This is the end of a robot's forearm: it holds the wrist's drive and carries the hand, which may hold 20 kg. The datum is the forearm tube's end, on its axis. The tube is eight-sided, 56 mm across its main flats and 63 mm across the diagonals, with M5 nut plates 8 and 20 mm back, above and below. The wrist axis lies crosswise, 185 mm ahead. Two sealed 30 × 42 × 7 mm bearings, back to back, fill the space from 32 to 48 mm left. The gearmotor, 50 mm across, lies crosswise and reaches 47 mm right. Its carrier has a 32 mm spigot 48.3 mm ahead, 1 mm behind the motor's axis, and seats 38 mm left. It must turn by up to 180° to tighten a 06B chain by 2 mm, and is held by four M6 screws in every second one of its eight threads, 45° apart on a 43 mm circle. The chain runs about 56 mm left and needs a 51 mm wide path. Wires pass from tube to hand. IP65; 60 a year.

Motor, chain and hand bearings need exact centres and one dry enclosure. I mill the link from a single 6061 billet, from five sides. Bolted housings would add joints to seal and align.

It has two rooms. A crosswise barrel holds the 50 mm motor in a 54 mm wide hollow. A side housing, 66 mm wide, encloses the chain in another 54 mm hollow, which leaves about 1.5 mm beside the chain. Both have 6 mm walls and open outward for flat lids on M3 screws.

A 5 mm floor divides the rooms. It has the 32 mm bore for the motor carrier, four curved slots that let it turn, and an 11 mm hole for the wires.

At the wrist the floor thickens to 16 mm. It takes a bearing from each side, against a 2 mm land between them. Only the bearings' own lips keep water out here, and a jet test must still show that they hold IP65.

At the rear, an eight-sided socket holds the tube over 28 mm, so twist does not depend on the screws. Their heads are countersunk.

CAD program (FreeCAD, mm):

```python
"""Wrist link. X runs ahead from the elbow's axis, and the forearm tube ends at X = 440; Y is up, and Z points right."""

import math
import FreeCAD as App
import Part
from FreeCAD import Vector

FOREARM = 625
PITCH = {2: 0.4, 3: 0.5, 4: 0.7, 5: 0.8, 6: 1, 8: 1.25, 16: 2, 20: 1}  # M20 is the fine thread of a bearing nut
CLEARANCE = {2: 2.4, 3: 3.4, 4: 4.5, 5: 5.5, 6: 6.6, 8: 9, 16: 17}
SUNK_HEAD = 2.24  # ISO 10642, times the thread's diameter
LEAD_IN = 0.4
SNUG = 0.01  # comes off a seat that holds its bearing without a cover (M6); journals are k6 and drawn at their nominal size


def polar(radius, angle, at=(0, 0)):
    return at[0] + radius * math.cos(math.radians(angle)), at[1] + radius * math.sin(math.radians(angle))


def both(*points):
    """Each point with its twin across the X axis."""
    return [(x, side * y) for x, y in points for side in (-1, 1)]


THROW = 1
ECCENTRIC_D = 32
FOREARM_TUBE = 56
TUBE_DIAGONAL = 7
NUT_PLATE_PITCH = 12
FOREARM_TUBE_X = (194, 440)
FOREARM_SCREW_X = (206, 426)
LINK_X, LINK_WIRE_X, LINK_R, LINK_Z, LINK_FLOOR, BARREL_END, BARREL_MOUTH = 475, 454.5, 33, (-73, -38), -43, 48, 412
WRIST_MOTOR_X = 489.3
WRIST_ECCENTRIC_AT = (WRIST_MOTOR_X - THROW, 0)
WRIST_CLAMP_CIRCLE, WRIST_CLAMP_STEP = 43, 45  # each slot spans the step between two holes, so the eccentric adds 0 to 2 mm to the chain's centres without steps
LINK_LID_SCREWS = both(polar(30, 135, (LINK_X, 0)), (520, 30), (580, 30), polar(30, 45, (FOREARM, 0)))
BARREL_LID_SCREWS = both(polar(30, 120, (LINK_X, 0)), polar(30, 45, (WRIST_MOTOR_X, 0)))
HAND_Z = (-31, 51)
UP = Vector(0, 0, 1)


def oblong(x0, x1, radius, z0, z1):
    """A block with round ends, centred on the X axis at x0 and x1."""
    a, b = Vector(x0, -radius, z0), Vector(x1, -radius, z0)
    c, d = Vector(x1, radius, z0), Vector(x0, radius, z0)
    wire = Part.Wire([
        Part.LineSegment(a, b).toShape(),
        Part.Arc(b, Vector(x1 + radius, 0, z0), c).toShape(),
        Part.LineSegment(c, d).toShape(),
        Part.Arc(d, Vector(x0 - radius, 0, z0), a).toShape(),
    ])
    return Part.Face(wire).extrude(Vector(0, 0, z1 - z0))


def octagon(flats, x0, x1):
    """A length with the section of the arm's tubes."""
    half = flats / 2
    side = (flats + TUBE_DIAGONAL) / math.sqrt(2) - half
    points = [(half, side), (side, half), (-side, half), (-half, side),
              (-half, -side), (-side, -half), (side, -half), (half, -side)]
    wire = Part.makePolygon([Vector(x0, y, z) for y, z in points + points[:1]])
    prism = Part.Face(wire).extrude(Vector(x1 - x0, 0, 0))
    return prism.makeFillet(6, [e for e in prism.Edges if e.BoundBox.XLength > 1])


def arc_slot(at, radius, start, end, width, z0, z1):
    middle, half = (start + end) / 2, width / 2

    def arc(*points):
        return Part.Arc(*[Vector(x, y, z0) for x, y in points]).toShape()

    outer = [polar(radius + half, angle, at) for angle in (start, middle, end)]
    inner = [polar(radius - half, angle, at) for angle in (end, middle, start)]
    wire = Part.Wire([
        arc(*outer),
        arc(outer[-1], polar(half, end + 90, polar(radius, end, at)), inner[0]),
        arc(*inner),
        arc(inner[-1], polar(half, start - 90, polar(radius, start, at)), outer[0]),
    ])
    return Part.Face(wire).extrude(Vector(0, 0, z1 - z0))


def drilled(d, at, z0, z1):
    return Part.makeCylinder(d / 2, z1 - z0, Vector(at[0], at[1], z0))


def sunk(profile, at, direction):
    """A hole of that (radius, depth) profile, from the point at its mouth toward direction."""
    wire = Part.makePolygon([Vector(r, 0, h) for r, h in profile + profile[:1]])
    tool = Part.Face(wire).revolve(Vector(0, 0, 0), UP, 360)
    return tool.transformed(App.Placement(at, App.Rotation(UP, direction)).toMatrix())


def tapped(m, at, direction, thread):
    """A blind thread; the tap drill runs two pitches further."""
    core = (m - PITCH[m]) / 2
    floor = thread + 2 * PITCH[m]
    return sunk([(0, 0), (m / 2, 0), (m / 2, thread), (core, thread), (core, floor), (0, floor + 0.36 * core)], at, direction)


def countersunk(m, at, direction, depth):
    head, hole = SUNK_HEAD * m / 2, CLEARANCE[m] / 2
    return sunk([(0, 0), (head, 0), (hole, head - hole), (hole, depth), (0, depth)], at, direction)


def seat(d, at, direction, depth):
    """A bore with a lead-in at its mouth."""
    return sunk([(0, 0), (d / 2 + LEAD_IN, 0), (d / 2, LEAD_IN), (d / 2, depth), (0, depth)], at, direction)


def make_wrist_link():
    """The motor barrel across the forearm's end, and the side housing that carries the hand."""
    wrist, boss = (FOREARM, 0), HAND_Z[0] - 1

    link = oblong(LINK_X, FOREARM, LINK_R, *LINK_Z)
    barrel = oblong(LINK_X, WRIST_MOTOR_X, LINK_R, LINK_Z[1], BARREL_END)
    body = link.fuse(barrel).removeSplitter()

    flats = 2 * LINK_R - 2
    socket = octagon(flats, BARREL_MOUTH, LINK_X - LINK_R)
    block = Part.makeBox(LINK_R, flats, flats, Vector(LINK_X - LINK_R, 1 - LINK_R, 1 - LINK_R))
    body = body.fuse(socket.fuse(block).removeSplitter()).removeSplitter()
    body = body.fuse(drilled(2 * LINK_R - 4, wrist, LINK_Z[1], boss)).removeSplitter()

    hollow = oblong(LINK_X, FOREARM, LINK_R - 6, LINK_Z[0], boss - 16)
    hollow = hollow.fuse(oblong(LINK_X, FOREARM - 54, LINK_R - 6, LINK_Z[0], LINK_FLOOR)).removeSplitter()
    tools = [
        hollow,
        oblong(LINK_X, WRIST_MOTOR_X, LINK_R - 6, LINK_Z[1], BARREL_END),
        octagon(FOREARM_TUBE + 0.2, BARREL_MOUTH, FOREARM_TUBE_X[1]),
        Part.makeCylinder(15, LINK_X - 20 - BARREL_MOUTH, Vector(BARREL_MOUTH, 0, 0), Vector(1, 0, 0)),
        drilled(11, (LINK_WIRE_X, 0), LINK_FLOOR, LINK_Z[1]),
        seat(ECCENTRIC_D, Vector(*WRIST_ECCENTRIC_AT, LINK_FLOOR), UP, LINK_Z[1] - LINK_FLOOR),
    ]
    for k in range(4):
        start = WRIST_CLAMP_STEP / 2 + 90 * k
        tools.append(arc_slot(WRIST_ECCENTRIC_AT, WRIST_CLAMP_CIRCLE / 2, start, start + WRIST_CLAMP_STEP, CLEARANCE[6], LINK_FLOOR, LINK_Z[1]))
    tools += [
        drilled(39, wrist, boss - 16, boss),
        seat(42 - SNUG, Vector(*wrist, boss), -UP, 7),
        seat(42 - SNUG, Vector(*wrist, boss - 16), UP, 7),
    ]
    tools += [tapped(3, Vector(x, y, LINK_Z[0]), UP, 7) for x, y in LINK_LID_SCREWS]
    tools += [tapped(3, Vector(x, y, BARREL_END), -UP, 7) for x, y in BARREL_LID_SCREWS]
    for side in (-1, 1):
        for step in (-1, 1):
            x = FOREARM_SCREW_X[1] + step * NUT_PLATE_PITCH / 2
            tools.append(countersunk(5, Vector(x, side * (LINK_R - 1), 0), Vector(0, -side, 0), 5))

    for tool in tools:
        body = body.cut(tool)
    return body


result = make_wrist_link()
Part.show(result)
```
